A parcel locker has two rows of cells, back to back against a middle wall. This upright wall parts two columns from floor to ceiling.
- Floor and ceiling lie 614 mm apart. From the middle wall to the locker's front is 470 mm.
- Neighbouring doors leave 25 mm between their edges, which this part must fill but for 2.5 mm beside each door.
- A shelf meets it from each side, its top 208 mm above the floor. Together they bring at most 400 N.
- Two locks sit on one face, their middles 99 and 411 mm up. Each takes two M4 screws, 52 and 82 mm behind the front, one 20 mm below its middle and one 20 mm above. Nothing may stand out on the other face.
- Parts must locate each other for joining.
- Outdoor use; 400 a year.

The wall is 1.5 mm DC01 sheet, which folds and welds easily. For the small load 1 mm would do and save 1.2 kg, but that is too thin for the locks' standoffs. At the front it turns through a right angle into a 20 mm face. That fills the gap between the doors and stiffens the free edge.

Three 30 mm tongues at top and bottom enter slots in ceiling and floor, so the locker locates itself before welding.

Both shelves meet the wall at the same height. Their slots are therefore staggered by 40 mm along the depth, and the tongues from the two sides do not collide. Each slot is 0.25 mm larger than its tongue.

Four 7.1 mm holes take pressed-in blind standoffs for the locks. Their closed heads lie flush, so that the next cell's wall stays smooth and no screw can be reached from there. This sets the wall's thickness: an M4 clinch standoff needs sheet at least 1.27 mm thick, and in 1 mm its head could stand out by about 0.3 mm and would grip poorly. The extra 0.5 mm lies on the side away from the locks, which stay where they are. The designers of floor and ceiling are asked to widen this wall's slots to 1.75 mm, on that same side. Those of the shelf, the hinge rod's pad and the door seals that butt against its smooth face are asked to make them 0.5 mm shorter there. The welded locker is powder-coated as one.

The part in FreeCAD (millimetres):

```python
"""Tall divider."""

import math

import FreeCAD as App
import Part
from FreeCAD import Vector

LOCKER_X = 470
FLOOR_Z = 696
ROW = 208
MULLION = 20
SHELF_LIP = 10
LOCKER_T = 1
DIVIDER_T = 1.5  # the locks' M4 clinch standoffs need at least 1.27
CELLS = [(0, 0, 1), (1, 0, 1), (2, 0, 1), (3, 0, 1), (4, 0, 1), (4, 1, 1), (4, 2, 1), (0, 1, 2), (2, 1, 2)]  # column, row, span
TONGUE, TONGUE_PLAY, WALL_TONGUES, SHELF_TONGUES = 30, 0.25, (60, 230, 420), [(70, 250, 440), (30, 210, 400)]
LOCK_SCREWS = [(-52, -20), (-82, 20)]
LOCK_STANDOFF = (7.1, 10)
X, Y, Z = Vector(1, 0, 0), Vector(0, 1, 0), Vector(0, 0, 1)
CEILING_Z = FLOOR_Z + 3 * ROW - SHELF_LIP


def folded(x0, x1, y1, t, r):
    """The section of bent sheet: along X from x0 to x1, then up to y1; r is the inner radius."""
    centre = Vector(x1 - t - r, t + r, 0)
    diagonal = (X - Y) * math.sqrt(0.5)

    def bend(radius):
        return Part.Arc(centre - Y * radius, centre + diagonal * radius, centre + X * radius).toShape()

    def line(a, b):
        return Part.LineSegment(a, b).toShape()

    outer, inner = r + t, r
    return Part.Face(Part.Wire([
        line(Vector(x0, 0, 0), centre - Y * outer),
        bend(outer),
        line(centre + X * outer, Vector(x1, y1, 0)),
        line(Vector(x1, y1, 0), Vector(x1 - t, y1, 0)),
        line(Vector(x1 - t, y1, 0), centre + X * inner),
        bend(inner),
        line(centre - Y * inner, Vector(x0, t, 0)),
        line(Vector(x0, t, 0), Vector(x0, 0, 0)),
    ]))


def cell_z(row):
    return FLOOR_Z + row * ROW


def lock_z(row, span):
    return cell_z(row) + (span * ROW - SHELF_LIP) / 2


SHELVES = {2: [(0, 1), (2, 1)], 1: [(4, 1), (4, 2)]}  # by span: column, and the row above


def tongues(centres, size, play=0):
    """Tongues that locate a sheet in the next and are plug-welded from outside; with play, their slots."""
    sides = [s + play for s in size]
    return [Part.makeBox(*sides, Vector(*c) - Vector(*sides) * 0.5) for c in centres]


def shelf_edges(divider):
    """(edge, row) of the shelves that begin (0) or end (1) at a divider."""
    return [(edge, row) for span, cells in SHELVES.items() for k, row in cells for edge in (0, 1) if k + edge * span == divider]


def lock_seats(divider):
    return [Vector(LOCKER_X, 0, lock_z(row, span) - FLOOR_Z) for k, row, span in CELLS if k + span == divider]


k = 2

height, middle = CEILING_Z - FLOOR_Z, LOCKER_T / 2
part = folded(middle, LOCKER_X, MULLION, DIVIDER_T, DIVIDER_T).extrude(Z * height)
part = part.fuse(tongues([(x, DIVIDER_T / 2, z) for x in WALL_TONGUES for z in (-middle, height + middle)], (TONGUE, DIVIDER_T, LOCKER_T)))
part = part.removeSplitter()

cuts = []
for edge, row in shelf_edges(k):
    cuts += tongues([(x, DIVIDER_T / 2, row * ROW - middle) for x in SHELF_TONGUES[edge]], (TONGUE, DIVIDER_T, LOCKER_T), TONGUE_PLAY)
for seat in lock_seats(k):
    cuts += [Part.makeCylinder(LOCK_STANDOFF[0] / 2, DIVIDER_T, seat + Vector(x, 0, z), Y) for x, z in LOCK_SCREWS]

result = part.cut(cuts).removeSplitter()
Part.show(result)
```
